- Closes the driven end of a floor-running transfer cart and carries its warning fittings. 40 a year.
- Datum: the cart's centre line and the floor.
- Side skirts: inner faces at ±997 mm, lower edge at 145. Deck underside at 640.
- Two main beams, 120 wide, butt against the inside at ±460, from 440 up to the deck.
- Two beacons at ±850, height 450. Each has a cable in its middle and two M4 screws, 48 above and below.
- Obstacle sensor with an 18 mm barrel on the centre line at 545. Its hood has two M5 screws at ±55, height 540.
- The drive bay behind needs at least 300 cm² of air openings.
- A drawbar passes below: keep clear under 130 mm.
- Knocks and splashes; no payload. Once the deck is on, the inside is awkward to reach.

The openings and screw holes all lie in one plane, so this is a flat plate, laser-cut from S235 and welded along its edges. It measures 1,994 x 495 mm, which fills the space between the skirts, from their lower edge to the deck.

At 8 mm thick, it holds a full thread for the M4 and M5 screws. The screws go in from outside, so only the sensor needs a nut behind the plate. The sensor's hole is 18.5 mm, and each beacon has a 12 mm hole for its cable.

Six slots of 325 x 20 mm give about 385 cm² for air, against the 300 asked. They stand 200 mm apart, which leaves some 170 mm of steel between neighbours, and they stop short of the beacons. They lean 17° outward. Their round ends leave no sharp corners.

The middles of the slots are at ±334, ±534 and ±734. So the top of the innermost slot on each side ends 11 mm short of the main beam, which leaves room for the beam's weld. With the slots 20 mm further out, it would run 9 mm across the beam's edge, and break the weld for some 40 mm.

The model, in FreeCAD:

```python
"""End plate A, drawn lying flat: x runs across the cart from its centre line, and y is the height above the floor."""

import FreeCAD as App
import Part
from FreeCAD import Vector

DECK_W = 2030
DECK_T = 10
DECK_Z = 650
UNDER = DECK_Z - DECK_T
OVERHANG, SKIRT_T = 10, 8
SKIRT_Y = DECK_W / 2 - OVERHANG
INNER_Y = SKIRT_Y - SKIRT_T
SKIRT_Z = 145
VENT_Y, VENT_Z, VENT_PITCH, VENTS, VENT, VENT_LEAN = 334, 394, 200, 3, (325, 20), 17  # the innermost slots end 11 short of the main beams, which leaves room for the weld
LAMP_Y, LAMP_Z, LAMP_SCREW, LAMP_HOLE = 850, 450, 48, 12  # the cart's other end has the same beacons and sensor
SENSOR_Z, SENSOR_HOLE = 545, 18.5
HOOD_SCREW = (55, -5)
SIDES = (-1, 1)
END_TAPS = {4: [(s * LAMP_Y, LAMP_Z + t * LAMP_SCREW) for s in SIDES for t in SIDES], 5: [(s * HOOD_SCREW[0], SENSOR_Z + HOOD_SCREW[1]) for s in SIDES]}


def disc(d, x, y):
    return Part.Face(Part.Wire(Part.makeCircle(d / 2, Vector(x, y, 0))))


def slot(length, width, x, y, angle):
    r = width / 2
    h = length / 2 - r
    a, b, c, d = Vector(-h, -r, 0), Vector(h, -r, 0), Vector(h, r, 0), Vector(-h, r, 0)
    face = Part.Face(Part.Wire([
        Part.LineSegment(a, b).toShape(),
        Part.Arc(b, Vector(h + r, 0, 0), c).toShape(),
        Part.LineSegment(c, d).toShape(),
        Part.Arc(d, Vector(-h - r, 0, 0), a).toShape(),
    ]))
    face.Placement = App.Placement(Vector(x, y, 0), App.Rotation(Vector(0, 0, 1), angle))
    return face


def end_outline():
    """What both end plates have: holes for two beacons and the sensor, and for their screws."""
    outline = Part.makePlane(2 * INNER_Y, UNDER - SKIRT_Z, Vector(-INNER_Y, SKIRT_Z, 0))
    holes = [disc(LAMP_HOLE, s * LAMP_Y, LAMP_Z) for s in SIDES]
    holes.append(disc(SENSOR_HOLE, 0, SENSOR_Z))
    for d, spots in END_TAPS.items():
        holes += [disc(d, x, y) for x, y in spots]
    return outline.cut(holes)


vents = [slot(*VENT, s * (VENT_Y + k * VENT_PITCH), VENT_Z, 90 - s * VENT_LEAN) for s in SIDES for k in range(VENTS)]
part = end_outline().cut(vents).extrude(Vector(0, 0, SKIRT_T))

result = part
Part.show(result)
```
